This piece joins the two side rails of a wheeled standing frame and carries its two swaying uprights. Datum: midway between the upright axes, at floor-board level; x across, y to the rear.

- Rails: inner faces at x = ±332, reaching from the datum level to 25 mm below it.
- Uprights: axes at x = ±300, y = 0. Each foot has four M10 threads on an 80 mm circle, at 60, 120, 240 and 300 degrees from x. Cap screws come from below; their 10 mm heads must stay above the rails' underside.
- A steel cylinder, 108 mm outside, stands round each foot. It reaches over the rail, and is welded to the rail and to this piece.
- Floor boards begin at y = -66 and y = 76, flush with the top.
- Load at each upright: 600 N down and 300 N m about x.
- Indoor use, 300 a year.

The plate must pass 300 N m from each upright into the rail beside it, within 25 mm of height.

I use S235 plate, 12 mm thick, laser-cut to a plain 664 × 140 mm rectangle. It fills the space between the rails exactly, so each end can be welded along its full width from below. Plate and screw head take 12 + 10 = 22 mm, which leaves the heads 3 mm above the rails' underside.

Between upright and rail the plate is twisted: 3 × 300,000 / (140 × 12²) = 45 MPa, a third of the 136 MPa at which S235 yields in shear.

The front and rear edges, at y = -65 and 75, leave 1 mm to each board. They also leave 11 mm in front of the cylinders and 21 mm behind for the weld.

Eight 11 mm holes take the M10 screws with 0.5 mm to spare all round, which absorbs some welding distortion.

The model, in CadQuery:

```python
"""Cross plate. z = 0 at its underside, 12 mm below the datum."""

import math
import cadquery as cq

SIDES = (-1, 1)
UPRIGHT_X = 300
RAIL_X = 357
RAIL_W = 50
RAIL_INNER = RAIL_X - RAIL_W / 2
CROSS_FRONT, CROSS_REAR, CROSS_T = -65, 75, 12
FOOT_PCD = 80


def polar(r, angle):
    return r * math.cos(math.radians(angle)), r * math.sin(math.radians(angle))


FOOT_SCREWS = [polar(FOOT_PCD / 2, a) for a in (60, 120, 240, 300)]
CROSS_PLATE_HOLES = [(s * UPRIGHT_X + x, y) for s in SIDES for x, y in FOOT_SCREWS]

plate = (
    cq.Workplane("XY")
    .moveTo(0, (CROSS_FRONT + CROSS_REAR) / 2)
    .rect(2 * RAIL_INNER, CROSS_REAR - CROSS_FRONT)
    .extrude(CROSS_T)
    .faces(">Z")
    .workplane(origin=(0, 0, 0))
    .pushPoints(CROSS_PLATE_HOLES)
    .hole(11)
)

result = plate
```
